Staff side of a medicine kiosk: one door over the whole back. Positions are (from the cabinet's middle, towards the lock; up from the floor), mm.

- Space: 880 wide, from 197 to 2,048 high.
- Shuts on two posts' rear faces. The lock's catch has its inner face 12 behind that plane; the cam runs 19 inside the door's outer face, with 1 of play.
- Weld-on hinges: axis at -432, heights 380, 1,115 and 1,850.
- 19 mm cam lock with 16 mm flats at (350, 1,050).
- Staff screen, body 240 x 160, at (-46, 1,570); scanner, 56 x 56, at (260, 1,400); each on four M4 studs 8 in from its bezel's edges (270 x 190; 90 x 90).
- 22 mm stop button (330, 1,570); M12 switch (125, 1,335); M6 screw (-220, 1,128.5).
- Hand opening for loading bags, up to 210 wide, round (-46, 1,250). A locked loading door, 400 x 260, shuts it and hangs on this door: weld-on hinges, axis at -254, heights 1,180 and 1,320. Its lock, at (80, 1,250), catches behind the opening's edge; the cam reaches to 115.
- About 100 W of heat inside.
- The lift runs close inside. Two ribs, 720 x 24 x 15, are welded across the door's inner face at 1,095 and 1,461, to keep a push on the door away from it. An earth stud is welded on at (-375, 420).
- 150 a year.

The lock sets the door's depth: 12 to the catch, less 1 of play, plus 19 of cam makes 30 mm from posts to outer face. So I fold all four edges of a sheet 30 mm forward. The flanges close on the posts and stiffen the panel's edges; the two ribs stiffen its middle.

It is 2 mm DC01, which bends well and takes paint. At 848 x 1,830 it weighs about 25 kg and clears the cabinet's edges all round. With the ribs, the loading door and all that is fitted, about 29 kg hangs on the hinges, fair for three.

The laser cuts every opening in the flat. The lock's hole has flats at 16.4, so the lock can't be turned out. The loading opening is 290 x 200, with 10 mm corners that spare sleeves and bags. Its edge at 99 leaves the loading door's cam 16 mm to catch behind. Heat leaves by itself: 25 slots near the bottom and 25 near the top, about 178 cm² each, let air rise through the cabinet. They are 6 mm wide, too narrow for a finger. Powder coating follows once the hinges, ribs and earth stud are welded on, with the stud's contact flange and thread capped to keep them bare.

The part in FreeCAD (millimetres):

```python
"""Rear door."""

import math
import FreeCAD as App
import Part
from FreeCAD import Vector

SIDES = (-1, 1)
CLEAR = {3: 3.4, 4: 4.5, 5: 5.5, 6: 6.6, 8: 9, 10: 11}
DEPTH = 2220
FRAME_REAR = 2190
SENSOR_HOLE = 12.3
DOOR_HALF, DOOR_Z, DOOR_T = 424, (200, 2030), 2
LOADING_AT = (-46, 1250)
LOADING_DOOR = (400, 260)
LOADING_HOLE = (290, 200)
LOCK_AT = (350, 1050)
LOCK_D = 19
LOCK_FLATS = 16
ANTI_LIFT = ((-410, DOOR_Z[0] + 8.5), (-220, LOADING_AT[1] - LOADING_DOOR[1] / 2 + 8.5))
LOADING_SWITCH = (125, 1335)
STAFF = {"Staff screen": ((-46, 1570), (270, 190), (240, 160)), "Scanner": ((260, 1400), (90, 90), (56, 56))}
STAFF_STUD_IN = 8
STOP_AT = (330, 1570)
VENT, VENT_PITCH, VENT_Z = (120, 6), (140, 16), (320, 1880)


def four(a, b, centre=(0, 0)):
    """The corners of a rectangle of half sizes a and b."""
    return [(centre[0] + i * a, centre[1] + j * b) for i in SIDES for j in SIDES]


def folded(line, t, normal):
    """Section of a folded sheet: line runs along one face, the metal lies to its left seen against normal, and the inside radius is t."""
    points = [Vector(*p) for p in line]
    ways = [(b - a).normalize() for a, b in zip(points, points[1:])]
    lefts = [normal.cross(w) for w in ways]
    runs, ends = [], []
    for off in (0, t):
        edges = []
        first = last = points[0] + lefts[0] * off
        for k in range(1, len(ways)):
            turn = math.atan2(ways[k - 1].cross(ways[k]).dot(normal), ways[k - 1].dot(ways[k]))
            radius = 2 * t if turn > 0 else -t
            centre = points[k] - ways[k - 1] * abs(radius * math.tan(turn / 2)) + lefts[k - 1] * radius
            a, b, c = [centre + v * (off - radius) for v in (lefts[k - 1], (lefts[k - 1] + lefts[k]).normalize(), lefts[k])]
            edges += [Part.LineSegment(last, a).toShape(), Part.Arc(a, b, c).toShape()]
            last = c
        ends.append((first, points[-1] + lefts[-1] * off))
        edges.append(Part.LineSegment(last, ends[-1][1]).toShape())
        runs.append(edges)
    start, end = [Part.LineSegment(a, b).toShape() for a, b in zip(*ends)]
    return Part.Face(Part.Wire(runs[0] + [end] + runs[1][::-1] + [start]))


def round_hole(at, diameter):
    return Part.makeCylinder(diameter / 2, 3 * DOOR_T, Vector(at[0], DOOR_T, at[1]), Vector(0, -1, 0))


def rounded_hole(at, width, height, radius):
    box = Part.makeBox(width, 3 * DOOR_T, height, Vector(at[0] - width / 2, -2 * DOOR_T, at[1] - height / 2))
    return box.makeFillet(radius, [e for e in box.Edges if e.BoundBox.YLength > DOOR_T])


def two_arc_hole(at, outline):
    """Two arcs of three points each, joined by straight sides."""
    p = [Vector(at[0] + x, DOOR_T, at[1] + z) for x, z in outline]
    wire = Part.Wire([
        Part.Arc(p[0], p[1], p[2]).toShape(),
        Part.LineSegment(p[2], p[3]).toShape(),
        Part.Arc(p[3], p[4], p[5]).toShape(),
        Part.LineSegment(p[5], p[0]).toShape(),
    ])
    return Part.Face(wire).extrude(Vector(0, -3 * DOOR_T, 0))


def slot_hole(at, length, width):
    r = width / 2
    s = length / 2 - r
    return two_arc_hole(at, [(s, -r), (s + r, 0), (s, r), (-s, r), (-s - r, 0), (-s, -r)])


def lock_section(at, play):
    """The flats keep a cam lock from being turned out."""
    r, w = (LOCK_D + play) / 2, (LOCK_FLATS + play) / 2
    h = math.sqrt(r**2 - w**2)
    return two_arc_hole(at, [(w, h), (0, r), (-w, h), (-w, -h), (0, -r), (w, -h)])


DOOR_H = DOOR_Z[1] - DOOR_Z[0]


def staff_studs(name):
    centre, size, _ = STAFF[name]
    return four(size[0] / 2 - STAFF_STUD_IN, size[1] / 2 - STAFF_STUD_IN, centre)


d, t = DEPTH - FRAME_REAR, DOOR_T
z = DOOR_Z[0] + 2 * t
upright = folded([(DOOR_HALF, -d, z), (DOOR_HALF, 0, z), (-DOOR_HALF, 0, z), (-DOOR_HALF, -d, z)], t, Vector(0, 0, 1))
upright = upright.extrude(Vector(0, 0, DOOR_H - 4 * t))
x = -DOOR_HALF + 2 * t
across = folded([(x, -d, DOOR_Z[0]), (x, 0, DOOR_Z[0]), (x, 0, DOOR_Z[1]), (x, -d, DOOR_Z[1])], t, Vector(1, 0, 0))
across = across.extrude(Vector(2 * DOOR_HALF - 4 * t, 0, 0))
door = upright.fuse(across).removeSplitter()

holes = [rounded_hole(LOADING_AT, *LOADING_HOLE, 10)]
for name, (centre, _, body) in STAFF.items():
    holes.append(rounded_hole(centre, body[0] + 1, body[1] + 1, 2))
    holes += [round_hole(at, CLEAR[4]) for at in staff_studs(name)]
for z in VENT_Z:
    for i in range(-2, 3):
        for j in range(-2, 3):
            holes.append(slot_hole((i * VENT_PITCH[0], z + j * VENT_PITCH[1]), *VENT))
holes.append(lock_section(LOCK_AT, 0.4))
for centre, hole in ((STOP_AT, 22.5), (LOADING_SWITCH, SENSOR_HOLE), (ANTI_LIFT[1], CLEAR[6])):
    holes.append(round_hole(centre, hole))

result = door.cut(holes)
Part.show(result)
```
